Please design the upright of an engine stand. It stands on a 180 mm square foot plate, to which it is welded; take the plate's top as zero. At its upper end it carries a horizontal steel sleeve of 82.55 mm outside diameter, welded on, with its axis 734.2 mm up and running fore and aft. The sleeve reaches 76 mm ahead of the post's centreline and 60 mm behind it. A 300 kg engine hangs from the sleeve with its weight acting 380 mm ahead of the centreline, and it can add 147 N m of torque about the sleeve's axis. A gearbox bolts up behind, so the rear face must be flat, 44.45 mm behind the centreline. Garage use, indoors. One per stand, 1,000 a year.

The main load is 2,940 N x 0.38 m = 1,117 N m, bending the post forwards. A rectangular tube puts its depth where that acts: 88.9 mm fore and aft, 50.8 mm across, 4.76 mm wall, in S355. Bending and weight give about 45 MPa. The 147 N m sideways adds about 8 MPa.

The tube is sawn to 698.2 mm, so its top lies 36 mm below the sleeve's axis. An 82.55 mm round saddle is milled there. It cuts 5.3 mm into the middle of the front and rear walls, so the sleeve sits in a notch that locates it sideways. The side walls stay whole, and the gap under the sleeve's curve opens to 3.5 mm at their outer faces, which makes a natural groove for the weld.

The model, in CadQuery:

```python
"""Post."""

import cadquery as cq

PLATE_10 = 9.53
CASTER_H = 121
TUBE = 76.2
BASE_Z = CASTER_H + PLATE_10
BASE_TOP = BASE_Z + TUBE
FOOT_Z = BASE_TOP + PLATE_10
AXIS_Z = 960
POST, POST_R, SADDLE_DROP = (88.9, 50.8), 8, 36
POST_WALL = 4.76
POST_Z = FOOT_Z + PLATE_10
POST_L = AXIS_Z - SADDLE_DROP - POST_Z
SLEEVE_D = 82.55


def box_tube(w, h, wall, r, length):
    outer = cq.Workplane("XY").rect(w, h).extrude(length).edges("|Z").fillet(r)
    inner = (
        cq.Workplane("XY")
        .rect(w - 2 * wall, h - 2 * wall)
        .extrude(length)
        .edges("|Z")
        .fillet(r - wall)
    )
    return outer.cut(inner)


sleeve = (
    cq.Workplane("YZ", origin=(0, 0, POST_L + SADDLE_DROP))
    .circle(SLEEVE_D / 2)
    .extrude(POST[0] / 2, both=True)
)
post = box_tube(*POST, POST_WALL, POST_R, POST_L).cut(sleeve)

result = post
```
